This plate ties the base of a packing robot to its pedestal against a tipping moment of up to 5.2 kN m, and 40 are needed a year. Measured from the pedestal's face at the middle of its front bolt row (x across, y rearward, z up), the 450 by 350 mm pedestal has M16 bolts at x = −82, 0 and 82 in rows at y = 0 and 205, and 12 mm dowels at (−140, 0) and (140, 205). Two 28 mm side plates, which carry gearboxes that must lie in line, stand on it between x = ±170 and ±198 with their feet at z = 15; 12 mm end plates with outer faces at y = −51 and 258 also start at z = 15, and under each side plate a 12 mm and an 8 mm cable come in at y = 52 and 34 and rise inside the base.

The plate has to set the side plates true as well as hold them, so I mill it in one piece from S235 plate. A ledge at z = 15 carries the side plates and fixes their height and tilt. The middle rises to 37 mm, which gives an edge for three M8 threads a side at z = 26. One 8 mm diamond pin a side, at y = 165, sets the side plate fore and aft only, so it can't fight the ledge.

Tipping forward about the front edge, the rear bolts work on 205 + 51 = 256 mm: 5,200 / 0.256 / 3 = 6.8 kN each, which is light for M16.

A channel 36 wide and 16 high takes the cables under both side plates. It opens into a 250 by 160 mm well where they rise. The well also brings the plate down to about 18 kg. Four M10 holes between the bolts take levelling screws.

CAD program (build123d, mm):

```python
"""Floor plate."""

from build123d import *

DOWEL_GRIP = 0.02  # dowels in holes reamed under size
PITCH = {4: 0.7, 5: 0.8, 6: 1, 8: 1.25, 10: 1.5, 12: 1.75}
DOWEL_D = 8
LINK_DOWEL, STOP_DOWEL = (12, 24), (16, 32)
DIAMOND = (8, 8, 10, 1.6)
DOWEL_SEAT, LINK_DOWEL_SEAT, STOP_DOWEL_SEAT = (round(d - DOWEL_GRIP, 2) for d in (DOWEL_D, LINK_DOWEL[0], STOP_DOWEL[0]))
BASE_X, CHEEK_T = 198, 28
INNER_X = BASE_X - CHEEK_T
FRONT, REAR = 51, -258
LEDGE_H, FLOOR_H, FLOOR_SCREW_H = 15, 37, 26
FLOOR_SCREWS = (22, -103, -228)
FLOOR_DOWEL = -165  # a diamond pin a side sets the cheek fore and aft, and leaves its height and tilt to the ledge
FOOT_BOLTS, FOOT_BOLT_D = [(x, y) for x in (-82, 0, 82) for y in (0, 205)], 17.5  # for M16
FOOT_DOWELS, FOOT_DOWEL_D = [(-140, 0), (140, 205)], 12
JACKS = [(x, y) for x in (-41, 41) for y in (0, 205)]  # M10, for levelling screws
CHANNEL_Y, CHANNEL_W, CHANNEL_H = 43, 36, 16  # motor cables pass under the cheeks
WELL_Y, WELL = 96, (250, 160)
WALL_T = 12
WALL_SCREW_X = 68
UP, DOWN = (Align.CENTER, Align.CENTER, Align.MIN), (Align.CENTER, Align.CENTER, Align.MAX)


def on_top(z, points=((0, 0),)):
    return [Pos(x, y, z) for x, y in points]


def facing(way, *points):
    return [Plane(origin=p, z_dir=way).location for p in points]


def hole(places, *steps, lead=0):
    """A stepped hole at each place: (diameter, depth) for each step, widest first, with a chamfer at its mouth."""
    with Locations(*places):
        for d, depth in steps:
            Cylinder(d / 2, depth, align=DOWN, mode=Mode.SUBTRACT)
        if lead:
            Cone(steps[0][0] / 2, steps[0][0] / 2 + lead, lead, align=DOWN, mode=Mode.SUBTRACT)


def tapped(places, size, depth):
    """A blind thread; the tap drill goes three pitches deeper."""
    hole(places, (size, depth), (round(size - PITCH[size] + 0.01, 1), depth + 3 * PITCH[size]))


with BuildPart() as plate:
    with Locations((0, -(FRONT + REAR) / 2, 0)):
        Box(2 * BASE_X, FRONT - REAR, LEDGE_H, align=UP)
        Box(2 * INNER_X, FRONT - REAR - 2 * WALL_T, FLOOR_H, align=UP)
    with BuildSketch():
        with Locations((0, WELL_Y)):
            RectangleRounded(*WELL, 20)
    extrude(amount=FLOOR_H, mode=Mode.SUBTRACT)
    with Locations((0, CHANNEL_Y, 0)):
        Box(2 * BASE_X, CHANNEL_W, CHANNEL_H, align=UP, mode=Mode.SUBTRACT)
    hole(on_top(FLOOR_H, FOOT_BOLTS), (FOOT_BOLT_D, FLOOR_H))
    hole(on_top(FLOOR_H, FOOT_DOWELS), (FOOT_DOWEL_D, FLOOR_H))
    hole(on_top(FLOOR_H, JACKS), (10, FLOOR_H))
    for hand in (-1, 1):
        tapped(facing((hand, 0, 0), *[(hand * INNER_X, -f, FLOOR_SCREW_H) for f in FLOOR_SCREWS]), 8, 18)
        hole(facing((hand, 0, 0), (hand * INNER_X, -FLOOR_DOWEL, FLOOR_SCREW_H)), (DOWEL_SEAT, DIAMOND[2]))
    for y, way in ((WALL_T - FRONT, -1), (-REAR - WALL_T, 1)):
        tapped(facing((0, way, 0), (-WALL_SCREW_X, y, FLOOR_SCREW_H), (WALL_SCREW_X, y, FLOOR_SCREW_H)), 8, 19)

result = plate.part
```
